- Purpose: carries the ratings of a laboratory vacuum pump and shows the lowest and highest oil level beside its sight glass.
- Seat: a flat recess in the painted front of the cast oil case, 60 wide, 78 high and 0.7 mm deep, with slightly sloping sides and 2 mm corners.
- The sight glass stands upright to the left of the recess. Measured from the recess's mid-height, the lowest level is 26.5 mm down and the highest 28 mm up.
- The case gets hot to the touch, and is wiped with solvent and oily rags for years. The marks must stay legible.
- It must not stand proud of the case, where a cloth would catch it.
- 2,000 a year.

Printed film could lose its level marks to oil and solvent, so this is 0.5 mm aluminium sheet, anodised, with the marks engraved. One laser engraves the lines and cuts the outline, so the marks are true to the edges and no tool is needed.

At 58 × 76 mm the plate has nearly 1 mm of room all round on the recess's floor. It is 0.2 mm thinner than the recess is deep, which leaves room for the adhesive without standing proud. The corners have a 2 mm radius.

The two level ticks sit 1 mm from the left edge, close to the glass. They are 5 mm long and 54.5 mm apart. From each a 21 mm line runs towards the other, so the user sees that the oil belongs between them. The lines are 0.3 mm wide and 0.3 mm deep. The rest of the face is free for the ratings.

CAD program (OpenSCAD, mm):

```openscad
// Rating plate.

$fn = 96;

WINDOW_Z = 86.5;
LABEL = [58, 76, 0.5];
LEVEL_TICKS = [60, 114.5];  // 0.4 l at the lower, 0.94 l at the upper
LEVEL_LINE = 21;

TICK_X = 3.5 - LABEL[0] / 2;
TICK_LENGTH = 5;
TICK_WIDTH = 0.3;
TICK_DEPTH = 0.3;
eps = 0.3;

module blank(w, h, t, radius = 2) {
    linear_extrude(t)
        offset(r = radius)
            square([w - 2 * radius, h - 2 * radius], center = true);
}

// A cross tick at the level v, with a line from it upwards (s = 1) or downwards (s = -1).
module level_tick(v, s) {
    translate([TICK_X, v])
        square([TICK_LENGTH, TICK_WIDTH], center = true);
    translate([TICK_X, v + s * LEVEL_LINE / 2])
        square([TICK_WIDTH, LEVEL_LINE], center = true);
}

difference() {
    blank(LABEL[0], LABEL[1], LABEL[2]);
    translate([0, 0, LABEL[2] - TICK_DEPTH])
        linear_extrude(TICK_DEPTH + eps) {
            level_tick(LEVEL_TICKS[0] - WINDOW_Z, 1);
            level_tick(LEVEL_TICKS[1] - WINDOW_Z, -1);
        }
}
```
